Inside a contact microphone's metal cup, a piezo disc has to be held without picking up noise from the frame. I need the soft piece between the disc and the steel plate behind it. The disc is brass, 20 mm across, with a ceramic layer 14 mm across and 0.2 mm thick on the side that faces your part. The cup's seat is 20.3 mm in diameter.

Two 1.2 mm leads run from the disc out through the cup's wall, in 1.8 mm holes 11 degrees each side of one radius. Both must pass your part without being squeezed. Silicone adhesive bonds it on both faces. The head presses on skin with up to 2 N. We build 20 a year.

The ceramic should stay free, so I support only the brass rim. That makes a ring of 20 mm outer and 17 mm inner diameter, which stands 1.5 mm clear of the ceramic all round and drops into the seat.

It is 1.5 mm thick, so the 1.2 mm leads fit in its height. Where they leave, the ring is open by 7 mm; the two holes span about 5.6 mm at that radius, so neither lead is pinched.

Silicone is soft enough to part the disc from the cup, and the adhesive named bonds well to it. The open ring has about 77 mm² of face, so 2 N presses it with only 0.026 MPa. A flat shape with no features in its thickness is simply laser-cut from sheet, with no tool to make for twenty pieces.

The model, in CadQuery:

```python
"""Isolating washer. Open toward +x, where the leads pass."""

import cadquery as cq

PIEZO_D = 20
CAVITY_D = 17
WASHER_T = 1.5
WASHER_GAP = 7

washer = (
    cq.Workplane("XY")
    .circle(PIEZO_D / 2)
    .circle(CAVITY_D / 2)
    .extrude(WASHER_T)
)
gap = cq.Workplane("XY").box(
    PIEZO_D, WASHER_GAP, WASHER_T, centered=(False, True, False)
)

result = washer.cut(gap)
```
